Drive shaft for one belt axis. It takes torque from a reduction pulley, turns a belt pulley, and passes torque on to a coupling.

- Datum: middle of the belt pulley, z along the shaft.
- Two ball bearings, 10 x 26 x 8, inner rings 15.1 outside, at z = -22 to -14 and 14 to 22. The inner rings turn with the shaft.
- Belt pulley: bore 10.02, teeth from -8.5 to 8.5, and a hub up to 14.
- Reduction pulley: bore 10.00, centred at 42.75, ending at 48.5.
- Both pulleys have a 3 x 3 x 12 key and an M4 set screw, 90 degrees apart.
- Coupling: 10 mm clamp bore, gripping from -60 to -46.
- Peak torque 5.4 N m, often reversed. Belt pull at the reduction pulley about 340 N.
- Pulleys and bearings go on at the bench.
- Damp, glue-laden air. 200 a year.

I turn it from 303 stainless, which needs no coating on its fits, and grind the bearing seats.

A 13 mm collar from -14 to -8.5 locates everything: one bearing stops on its outer side and the belt pulley on its inner side. The second bearing stops on the pulley's hub. The collar stays below the 15.1 inner ring, so it cannot rub the outer one.

The seats are 10.01 mm, a light press for the turning rings. Outside them the shaft drops to 9.98, so bearings and coupling slide on freely. Overall it is 110 mm long, from -60 to 50.

Each pulley has a key seat 1.8 deep and, at 90 degrees, a flat 1 deep for its set screw, so that burrs don't jam the bore.

On an 8.2 mm core at the key seat, 5.4 N m gives 16T / πd³ = 50 MPa in shear. At the bearing's face, 340 N x 20.75 mm bends it to 72 MPa.

The model, in OpenSCAD:

```openscad
// Right Y shaft.

$fn = 96;

BLOCK_W = 53;
PULLEY_W = 17;
STAGE_W = 11.5;
FLANGE_T = 1.5;
SHAFT_FIT = 0.01;
BORE_PLAY = 0.02;
SHAFT_D = 10;
SHAFT_FLAT = 1;
KEY = 3;
KEY_L = 12;
KEY_SEAT = 1.8;
COLLAR_D = 13;
DRIVE_BEARING = [10, 15.1, 26, 8];
BEARING_X = 14;
MOTOR_PLATE_T = 8;
STAGE_X = BLOCK_W / 2 + MOTOR_PLATE_T + 1;
COUPLING_L = 40;
COUPLING_HUB = 14;
COUPLING_X = 66;
SHAFT_STAGE_END = STAGE_X + STAGE_W + 2 * FLANGE_T;
SHAFT_COUPLING_END = COUPLING_X - COUPLING_L / 2 + COUPLING_HUB;

// Revolves corners given as (diameter, z) about Z.
module turn(profile) {
    rotate_extrude()
        polygon([for (p = profile) [p[0] / 2, p[1]]]);
}

module key_seat(d, z) {
    hull()
        for (side = [-1, 1])
            translate([d / 2 - KEY_SEAT, 0, z + side * (KEY_L - KEY) / 2])
                rotate([0, 90, 0])
                    cylinder(d = KEY, h = KEY);
}

// One bearing and the pulley stop on its collar, the other bearing on the pulley's hub; its ends are relieved
module drive_shaft(start, end, pulleys) {
    d = SHAFT_D - BORE_PLAY;
    seat = SHAFT_D + SHAFT_FIT;
    reach = BEARING_X + DRIVE_BEARING[3];

    difference() {
        turn([
            [0, start], [d - 1, start], [d, start + 0.5], [d, -reach],
            [seat, -reach], [seat, -BEARING_X],
            [COLLAR_D, -BEARING_X], [COLLAR_D, -PULLEY_W / 2],
            [seat, -PULLEY_W / 2], [seat, reach],
            [d, reach], [d, end - 0.5], [d - 1, end], [0, end]
        ]);
        for (z = pulleys) {
            translate([-SHAFT_D / 2, -SHAFT_D, z - 4])
                cube([SHAFT_D, SHAFT_D / 2 + SHAFT_FLAT, 8]);
            key_seat(SHAFT_D, z);
        }
    }
}

STAGE_SCREW_X = STAGE_X + FLANGE_T + STAGE_W / 2;

drive_shaft(-SHAFT_COUPLING_END, SHAFT_STAGE_END, [0, STAGE_SCREW_X]);
```
